A drone's arm folds at a joint, and this ring locks it by hand. Positions run along the arm from the joint face, outward positive.

The inner half has an M64 x 1.5 male thread from -39 to -28 and is 62 mm in diameter from there to the face. The outer half is 62 mm as far as 28, then drops through a 45 degree shoulder to 58 mm, plus paint. The ring must draw both halves together without play, take up wear, and slide 81 mm outward when released.

A spring leaf fixed to the inner half points outward below the thread. Its tip, 3.4 mm wide, ends at -40.5, about 33 mm from the axis, and must keep the ring from turning back.

The rotor lifts with 540 N, 592 mm beyond the joint face, which bends the joint with 320 N m. The ring is used with gloves, in dust. Each craft has four; we build 100 craft a year.

I make it a union nut. Its thread pulls on the inner half, and a 45 degree cone in its bore pulls on the outer half's shoulder, which closes the faces and centres them.

It is turned from 6061-T6 and painted on the outside only, with the thread hard anodised because it is worked at every folding. Bore and cone are masked: a coat of 0.06 mm would use up the bore's clearance. The bore is 62.1 mm, and the tail, at 58.5 mm, slides over the painted 58 mm part.

Behind the thread a relief 4 mm long lets the ring advance as the seats wear, though the leaf allows only 0.7 mm of this. Between thread and cone the wall is thinnest there, 2.2 mm under a 69 mm outside. If the ring took all the bending, about 334 N m at that place, it would see 45 MPa.

Twenty-four notches, 4 mm wide, are milled in the mouth for the leaf. One notch is 0.06 mm of travel, so the ring can be locked close to where the hand stops. The notches end at -39.8, 0.7 mm beyond the leaf's tip. Once wear has let the ring advance further than that, the tip can't spring in and the ring is not locked: the arm must not fly until the worn parts are replaced. The grip is 72 mm across, with two shallow grooves. These run round the ring and don't keep a glove from slipping as it turns, so the band from -12 to 12 has a straight knurl of 1.6 mm pitch, 0.6 mm deep, cut before painting. The tool comes in over the narrower mouth and runs out in the first groove. The crests stay 0.4 mm wide, so that they hold the paint and don't cut the gloves, and over 4 mm of wall is left under the knurl.

The model, in FreeCAD:

```python
"""Collar. A union nut: it screws onto the inner socket and pulls on the outer one's cone, which draws the joint faces together and centres both ends. Its thread is hard anodised and greased."""

import FreeCAD as App
import Part
from FreeCAD import Vector

SOCKET_D = 62
THREAD_D = 64
THREAD_FROM = -39
THREAD_TO = -28
SHOULDER_X = 28
COLLAR_D, COLLAR_MOUTH_D, COLLAR_BORE, COLLAR_SKIRT, COLLAR_TAIL_BORE = 72, 69, 62.1, 65, 58.5  # the tail slides over the outer socket's powder coat
COLLAR_MOUTH = -44
COLLAR_TAIL = 35
RELIEF_D = 64.6
RELIEF_W = 4
COLLAR_KNURL, COLLAR_GROOVES = (-12, 12), (14, 21)
NOTCHES, NOTCH_W, NOTCH_DEPTH = 24, 4, 4.2  # for the catch
KNURLS, KNURL_DEPTH = 141, 0.6  # 90 degree cuts at a pitch of 1.6 mm, for gloved hands

ORIGIN, AXIS = Vector(0, 0, 0), Vector(1, 0, 0)


def outline(points):
    """A closed polygon, to extrude or revolve."""
    return Part.Face(Part.makePolygon(points + points[:1]))


COLLAR_OUTSIDE = [
    (COLLAR_MOUTH, COLLAR_MOUTH_D / 2), (COLLAR_KNURL[0] - 10, COLLAR_MOUTH_D / 2), (COLLAR_KNURL[0], COLLAR_D / 2),
    *[(x + dx, COLLAR_D / 2 - dip) for x in COLLAR_GROOVES for dx, dip in ((-2, 0), (0, 1), (2, 0))],
    (SHOULDER_X, COLLAR_D / 2), (SHOULDER_X + 2, COLLAR_D / 2 - 1), (COLLAR_TAIL - 3, COLLAR_D / 2 - 1), (COLLAR_TAIL, COLLAR_D / 2 - 3.5),
]
COLLAR_SEAT = [  # from its bore to its tail
    (SHOULDER_X - (COLLAR_BORE - SOCKET_D) / 2, COLLAR_BORE / 2), (SHOULDER_X + (SOCKET_D - COLLAR_TAIL_BORE) / 2, COLLAR_TAIL_BORE / 2), (COLLAR_TAIL, COLLAR_TAIL_BORE / 2),
]

thread = [(THREAD_FROM - 0.5, COLLAR_SKIRT / 2), (THREAD_FROM, THREAD_D / 2), (THREAD_TO, THREAD_D / 2)]
relief = [(THREAD_TO, RELIEF_D / 2), (THREAD_TO + RELIEF_W, RELIEF_D / 2), (THREAD_TO + RELIEF_W, COLLAR_BORE / 2)]
profile = COLLAR_OUTSIDE + [(COLLAR_MOUTH, COLLAR_SKIRT / 2), *thread, *relief, *COLLAR_SEAT][::-1]
collar = outline([Vector(x, r, 0) for x, r in profile]).revolve(ORIGIN, AXIS, 360)
collar = collar.rotated(ORIGIN, AXIS, 1)  # puts the seam inside a knurl cut, so that it splits no face

notch = Part.makeBox(NOTCH_DEPTH, 6, NOTCH_W, Vector(COLLAR_MOUTH, COLLAR_SKIRT / 2 - 3, -NOTCH_W / 2))
collar = collar.cut([notch.rotated(ORIGIN, AXIS, i * 360 / NOTCHES) for i in range(NOTCHES)])

knurl_x = COLLAR_KNURL[0] - 6
knurl = outline([
    Vector(knurl_x, COLLAR_D / 2 - KNURL_DEPTH, 0),
    Vector(knurl_x, COLLAR_D / 2 + 0.1, -KNURL_DEPTH - 0.1),
    Vector(knurl_x, COLLAR_D / 2 + 0.1, KNURL_DEPTH + 0.1),
]).extrude(Vector(COLLAR_GROOVES[0] - knurl_x, 0, 0))  # runs out in the first groove
collar = collar.cut([knurl.rotated(ORIGIN, AXIS, (i + 0.5) * 360 / KNURLS) for i in range(KNURLS)])

result = collar
Part.show(result)
```
